- Friction face of a hand-set camera tilt: one lies on each side of a plastic tongue that turns between them.
- Datum: the pivot axis.
- Tongue: touches with a ring of 3.6 to 5.4 mm radius; turns 20° each way.
- Housing: printed resin, with a groove for each plate, 16.6 mm wide and open at the top. The floor is 6.3 mm below the pivot; the narrower groove is 1.15 mm across.
- A 4 mm pivot screw passes through. Its turning must not be driven by the tongue, or the setting is lost.
- Clamping force 420 N; friction up to 0.47 N m on each face.
- The top must stay less than 6.5 mm above the pivot. The tongue carries a block whose flat underside is 7.7 mm from the pivot; at 20° it slants down over one top corner of the plate and must not touch it.
- Dry, never greased. 2,400 a year.

A round washer would turn with the tongue and slowly undo the screw. So the plate is a rectangle that the groove holds: 16.3 × 11.75 mm, with 0.15 mm of play at each side and at the floor. The friction of 0.47 N m then becomes a pair of edge forces of about 470/9.75 = 48 N.

The top edge is 5.6 mm above the pivot. It still covers the tongue's ring, which ends at 5.4 mm, and stays under the limit.

I use 1 mm stainless 304, which slides into the 1.15 mm groove and needs no coating that the tongue could rub off. It is laser-cut and tumbled, so no burr scores the plastic or catches in the resin. The corners have a 1 mm radius, which is too little for the tilted block. Even with the plate down on the groove's floor and against its side, a top corner reaches 7.3 sin 20° + 4.45 cos 20° + 1 = 7.68 mm toward the block's underside at 7.7 mm. That has no room for laser cutting, which may be 0.1 mm out, and a plate 0.15 mm off the floor reaches 7.82 mm and touches. So the radius must become 2 mm before plates are cut: a corner then reaches 6.3 sin 20° + 3.45 cos 20° + 2 = 7.40 mm from the floor, and 7.54 mm from 0.15 mm above it. The ring stays covered, and the edge forces rise to about 470/7.75 = 61 N. Still push the plate down to the floor before the screw is tightened. The 4.5 mm hole clears the screw, so the groove and not the screw takes the turning force.

CAD program (CadQuery, mm):

```python
"""Pressure plate. One on each side of the tongue. It can't turn or topple in its groove, so that tilting doesn't undo the pivot screw"""

import cadquery as cq

M4_HOLE = 4.5
TONGUE_ROOM = 8.3
SLOT_FLOOR = 6.3
PLATE_T = 1
PLATE_TOP = 5.6
PLATE_PLAY = 0.15

width = 2 * (TONGUE_ROOM - PLATE_PLAY)
bottom = PLATE_PLAY - SLOT_FLOOR

plate = (
    cq.Workplane("XY")
    .center(0, (PLATE_TOP + bottom) / 2)
    .rect(width, PLATE_TOP - bottom)
    .extrude(PLATE_T)
    .edges("|Z")
    .fillet(1)
)
hole = cq.Workplane("XY").circle(M4_HOLE / 2).extrude(PLATE_T)

result = plate.cut(hole)
```
